This part fastens a dispensing pump to a glass reagent bottle. The user spins it on by hand, often with wet gloves, and finishes at about 1.5 N·m.

Heights are from the bottle's rim. The neck has a GL45 thread, 45 x 4 mm right-hand, from 1 to 13 mm below the rim, and a glass bead 47 mm across begins 21 mm below it. The pump's soft flange lies on the rim, 41.6 mm across and 2.3 mm thick, and has to be pressed down evenly to seal. Above the flange rises the pump's cover: 33.4 mm across up to 4.8 mm, and wider from there on. The pump must still turn under the clamp, so that its spout can be aimed.

Splashes of ethanol, bleach and dilute acid reach it. Quantity: 8,000 a year.

A threaded cap with an open top does this: the thread pulls on the neck and an inward lip presses on the flange. I mould it in PP, which stands the splashes, on a core that unscrews.

The lip is 2.2 mm thick, so it ends 0.3 mm under the wider part of the cover. Its hole is 33.8 mm, 0.2 mm clear of the cover all round, and it covers the flange from there to its edge. At 1.5 N·m the thread pulls with roughly 1.5 / (0.2 × 0.045) = 170 N, which shears the lip at the flange's edge with only 0.6 MPa. The lip's face is plain, so the flange can slide under it when the spout is aimed.

The skirt is about 2.5 mm thick and ends 20 mm below the rim, 1 mm clear of the glass bead. At its foot a band 51.7 mm across carries 60 small flutes for wet gloves.

CAD program (build123d, mm):

```python
"""Collar. Origin on the axis at its foot, 20 mm below the bottle's rim; Z points up.

COLLAR_Z, FLANGE_Z, COLLAR_TOP and THREAD_Z are heights above the bench, where the rim is at 171.
"""

from build123d import *

CUT = Mode.SUBTRACT
COLLAR_Z = 151
FLANGE_Z = 173.3
COLLAR_TOP = 175.5
NECK_D = 45
THREAD_Z = 158
COLLAR_R = 25.85
COLLAR_EDGE = 1.2


def spin(*points, start=0, arc=360, mode=Mode.ADD):
    """Revolves an outline of (r, z) about Z; (r, z, R) rounds that corner."""
    with BuildSketch(Plane.XZ.rotated((0, 0, start))) as outline:
        Polygon(*[p[:2] for p in points], align=None)
        for p in points:
            if len(p) == 3:
                fillet(outline.vertices().sort_by_distance(p[:2])[0], p[2])
    return revolve(outline.sketch, Axis.Z, arc, mode=mode)


def flute(count, radius, low, high, start=0):
    """Round grooves about Z, whose floor runs from low to high, both (r, z)."""
    way = Vector(high[0] - low[0], 0, high[1] - low[1])
    centre = Vector(low[0], 0, low[1]) + Vector(way.Z, 0, -way.X).normalized() * radius
    with PolarLocations(0, count, start):
        add(Solid.make_cylinder(radius, way.length, Plane(centre, z_dir=way)), mode=CUT)


high, lip, lead = COLLAR_TOP - COLLAR_Z, FLANGE_Z - COLLAR_Z, THREAD_Z - COLLAR_Z - 1
with BuildPart() as collar:
    spin((23, 0), (COLLAR_R, 0, COLLAR_EDGE), (COLLAR_R - 0.1, 5, 1), (25.2, 6.2), (25, high, 2.5), (16.9, high), (16.9, lip),
         (NECK_D / 2, lip, 0.8), (NECK_D / 2, lead), (22.9, lead - 0.5))
    flute(60, 0.7, (COLLAR_R - 0.5, -1), (COLLAR_R - 0.6, 7), start=3)

result = collar.part
```
